This carriage runs level inside a covered base and carries a complete upright axis. Datum: base underside, centre plane, carriage middle. The base stands on edge: "up" is measured level from its underside, and −y is the lower side.

- Four guide blocks, 34 mm wide, tops 42 mm up, centred at (±29, ±42.5); M4 threads 26 × 26.
- Ball nut on centre, 31 mm up: body 28 × 37, flange 10 thick, 40 across flats, M5 screws on a 38 circle. Grease port in its flange face, at y −7.3, 48.6 up.
- Base channel 44 wide, floor 6 up; side walls 41 up, under the wings.
- Fixed cover overhead: 113 wide, top 65 up, 4 thick, edges down to 56.
- Bearing housing, 35 wide, top 48.5 up: the carriage runs over it. A buffer there, round the screw, strikes the carriage with 3.3 kN.
- Load plate 71 up: M6 at (±30, ±63), 5 mm dowels at (0, ±63). It hides the nut.
- Sensor flag on the lower side: M3 at x −48 and −32, 52.5 up.
- 40 N m about the travel, 2,150 N thrust.
- 500 a year, light dust.

The fixed cover runs through the carriage, so the section is a bridge under the cover with a wing standing up on each side, 1.5 mm clear. That section is constant, and 500 pieces of 118 mm use 59 m of profile. I extrude it in 6061, then mill and bore it.

The nut's holder hangs below the bridge and is only 40 mm long. Behind it a tunnel 37 mm wide lets the carriage pass over the bearing housing; 10 mm of bridge remains above. The nut's bore is 28.4 mm for a 28 mm body, so the nut can settle in line with the screw before its flange is tightened. A 2.5 mm wall behind the nut meets the buffer.

A 3 mm rib under the bridge lies against the two guide blocks of one rail and squares the wings' dowels to the travel. Block screws are sunk until 7 mm remains under their heads. Since the load plate hides the nut, a nipple under the lower wing feeds its port through two drilled ways with a seal seat at the end.

The part in CadQuery (millimetres):

```python
"""X carriage."""

import math
import cadquery as cq

AXIS_H = 31  # screw above the base's underside
CHANNEL_HALF = 22
DECK_H = 42
RIB_H = 39
EDGE = 0.5
HOUSING_W = 35
BOLT_CIRCLE = 38  # ball nut to DIN 69051 form B
NUT_D = 28
RECESS_W, NUT_SEAT_L, NUT_SEAT_WALL, NUT_SEAT_HALF, NUT_SEAT_FOOT = 42, 40, 2.5, 20.5, 7.5  # the carriage's nut housing
NUT_SEAT_D = NUT_D + 0.4
TUNNEL_HALF, TUNNEL_R = HOUSING_W / 2 + 1, 5.5  # the carriage passes over the bearing housing
BUFFER_BORE = 18
NUT_NIPPLE_D = 6
NIPPLE_ANGLE = 22.5
NIPPLE_STUD = 4
GREASE_WAY_D, GREASE_WAY_L, SEAL_BORE, SEAL_CORD, SEAL_SEAT_L = 2.5, 20, 3, 1, 0.8  # from the X carriage's nipple to its nut
DOWEL_D = 5
DOWEL_GRIP = 0.02
DOWEL_PRESS_D = DOWEL_D - DOWEL_GRIP
PORT_Y, PORT_Z = -BOLT_CIRCLE / 2 * math.sin(math.radians(NIPPLE_ANGLE)), BOLT_CIRCLE / 2 * math.cos(math.radians(NIPPLE_ANGLE))  # grease port in the X nut's flange
COVER_T = 4
COVER_DROP = 5
LIP_DROP = 9
LIP_T = 2
COVER_GAP = 1.5
FLAG_SCREW_H = 52.5


class GUIDE_15:  # low block
    screw, w, bx, by = 4, 34, 26, 26


class X:
    """The level module: two 15 mm rails with the screw between them."""

    height, screw_y = 65, 0
    guide, rails_y, blocks_x = GUIDE_15, (-42.5, 42.5), (-29, 29)
    cover_half, crown_half = 56.5, 34
    carriage_l, wing_half, wing_h, wing_screw_x, wing_screw_y, wing_thread, block_grip = 118, 68, 71, 30, 63, 6, 7
    nut_recess = 14
    vane_x, flag_pitch = -40, 16


PITCH = {3: 0.5, 4: 0.7, 5: 0.8, 6: 1}
CLEARANCE = {3: 3.4, 4: 4.5, 5: 5.5, 6: 6.6}
COUNTERBORE = {3: 6, 4: 8, 5: 10, 6: 11}
THREAD_L = {3: 6, 4: 7.5, 5: 8.2, 6: 11.5}
NUT_THREAD_L = 12
DRILL_POINT, RUNOUT = 0.3, 2  # a drill's point in diameters; drilled pitches under a blind thread
BOTH = (-1, 1)


def flipped(corners):
    return [(-y, z) for y, z in reversed(corners)]


def symmetric(corners):
    return [*corners, *flipped(corners)]


def rib_y(m):
    """The carriage's reference shoulder: the blocks of the first rail lie against it, so that the wings' dowels stand square to the travel."""
    return m.rails_y[0] + m.guide.w / 2


def carriage_body(m):
    """A bridge under the cover, a wing on each side of it, and the nut housing with its rib below."""
    inner, lip, under = m.cover_half + COVER_GAP, m.cover_half - LIP_T - COVER_GAP, m.height - COVER_GAP
    lip_foot, lip_root = under - LIP_DROP, under - COVER_DROP - LIP_T
    wing = [(m.wing_half - 1, DECK_H), (m.wing_half, DECK_H + 1), (m.wing_half, m.wing_h - EDGE), (m.wing_half - EDGE, m.wing_h),
            (inner + 1, m.wing_h), (inner, m.wing_h - 1), (inner, lip_foot), (lip, lip_foot),
            (lip, lip_root), (m.crown_half + 5, under - COVER_T)]
    left, right = m.screw_y - NUT_SEAT_HALF, m.screw_y + NUT_SEAT_HALF
    housing = [(rib_y(m), DECK_H), (rib_y(m), RIB_H), (left, RIB_H), (left, NUT_SEAT_FOOT), (right, NUT_SEAT_FOOT), (right, DECK_H)]
    body = cq.Workplane("YZ").polyline(symmetric(wing) + housing).close().extrude(m.carriage_l / 2, both=True)
    for z, radius in ((lip_foot, 1), (lip_root, EDGE), (NUT_SEAT_FOOT, 4)):
        body = body.edges("|X").filter(lambda e: abs(e.Center().z - z) < 0.01).fillet(radius)
    return body


def tapped(mouths, d, depth):
    """Blind threads running in against the workplane's normal, with the drilled runout under them."""
    thread = mouths.circle(d / 2).extrude(-depth)
    core = mouths.circle((d - PITCH[d]) / 2).extrude(-(depth + RUNOUT * PITCH[d]))
    return thread.union(core)


m = X
g = m.guide

face = m.carriage_l / 2 - m.nut_recess
back = face - NUT_SEAT_L
part = carriage_body(m)

# the housing is cut back to the nut's length
part = part.cut(
    cq.Workplane("XY", origin=(back - m.carriage_l / 2, m.screw_y, 0))
    .rect(m.carriage_l, 2 * CHANNEL_HALF)
    .extrude(RIB_H)
)

# tunnel for the bearing housing
part = part.cut(
    cq.Workplane("XY", origin=(back - m.carriage_l / 2, m.screw_y, RIB_H))
    .rect(m.carriage_l, 2 * TUNNEL_HALF)
    .extrude(AXIS_H + TUNNEL_HALF - RIB_H)
    .edges("|Z")
    .fillet(TUNNEL_R)
)

# recess for the nut's flange
part = part.cut(
    cq.Workplane("XY", origin=(face, m.screw_y, 0))
    .box(m.nut_recess, RECESS_W, m.wing_h, centered=(False, True, False))
)

# nut seat: its back wall meets the near buffer
part = part.cut(
    cq.Workplane("XZ", origin=(0, m.screw_y, AXIS_H))
    .polyline([
        (back, 0),
        (back, BUFFER_BORE / 2),
        (back + NUT_SEAT_WALL, BUFFER_BORE / 2),
        (back + NUT_SEAT_WALL, NUT_SEAT_D / 2),
        (face - EDGE, NUT_SEAT_D / 2),
        (face, NUT_SEAT_D / 2 + EDGE),
        (face, 0),
    ])
    .close()
    .revolve(360, (0, 0), (1, 0))
)

# block screws and wing dowels
block_spots = [(x + a * g.bx / 2, y + b * g.by / 2) for y in m.rails_y for b in BOTH for x in m.blocks_x for a in BOTH]
top = cq.Workplane("XY", origin=(0, 0, m.wing_h))
part = (
    part.copyWorkplane(top)
    .pushPoints(block_spots)
    .cboreHole(CLEARANCE[g.screw], COUNTERBORE[g.screw], m.wing_h - DECK_H - m.block_grip)
    .pushPoints([(0, side * m.wing_screw_y) for side in BOTH])
    .hole(DOWEL_PRESS_D)
)

# threads for the wings, the nut and the flag
wing_mouths = cq.Workplane("XY", origin=(0, 0, m.wing_h)).rarray(2 * m.wing_screw_x, 2 * m.wing_screw_y, 2, 2)
part = part.cut(tapped(wing_mouths, m.wing_thread, 2 * m.wing_thread))

nut_pitch = BOLT_CIRCLE * math.cos(math.radians(45))
nut_mouths = cq.Workplane("YZ", origin=(face, m.screw_y, AXIS_H)).rarray(nut_pitch, nut_pitch, 2, 2)
part = part.cut(tapped(nut_mouths, 5, NUT_THREAD_L))

flag_mouths = cq.Workplane("XZ", origin=(m.vane_x, -m.wing_half, FLAG_SCREW_H)).rarray(m.flag_pitch, 1, 2, 1)
part = part.cut(tapped(flag_mouths, 3, THREAD_L[3]))

# The load plate covers the X nut, so its nipple sits under the lower wing, and two drilled ways lead to the port in the nut's flange.
port = (face, PORT_Y, AXIS_H + PORT_Z)
mouth = (face - GREASE_WAY_L, -m.wing_half, AXIS_H + PORT_Z)
cross_d, cross_l = NUT_NIPPLE_D - PITCH[NUT_NIPPLE_D], math.floor(m.wing_half + PORT_Y)
part = part.cut(cq.Workplane("YZ", origin=port).circle(SEAL_BORE / 2 + SEAL_CORD).extrude(-SEAL_SEAT_L))
part = part.cut(cq.Workplane("YZ", origin=port).circle(GREASE_WAY_D / 2).extrude(-GREASE_WAY_L))
part = part.cut(cq.Workplane("XZ", origin=mouth).circle(cross_d / 2).extrude(-cross_l))
part = part.cut(cq.Workplane("XZ", origin=mouth).circle(NUT_NIPPLE_D / 2).extrude(-(NIPPLE_STUD + 2)))

# the drill's point joins the two ways
point_l = DRILL_POINT * cross_d
tip = cq.Vector(mouth[0], mouth[1] + cross_l + point_l, mouth[2])
part = part.cut(cq.Workplane(obj=cq.Solid.makeCone(0, cross_d / 2, point_l, tip, cq.Vector(0, -1, 0))))

result = part
```
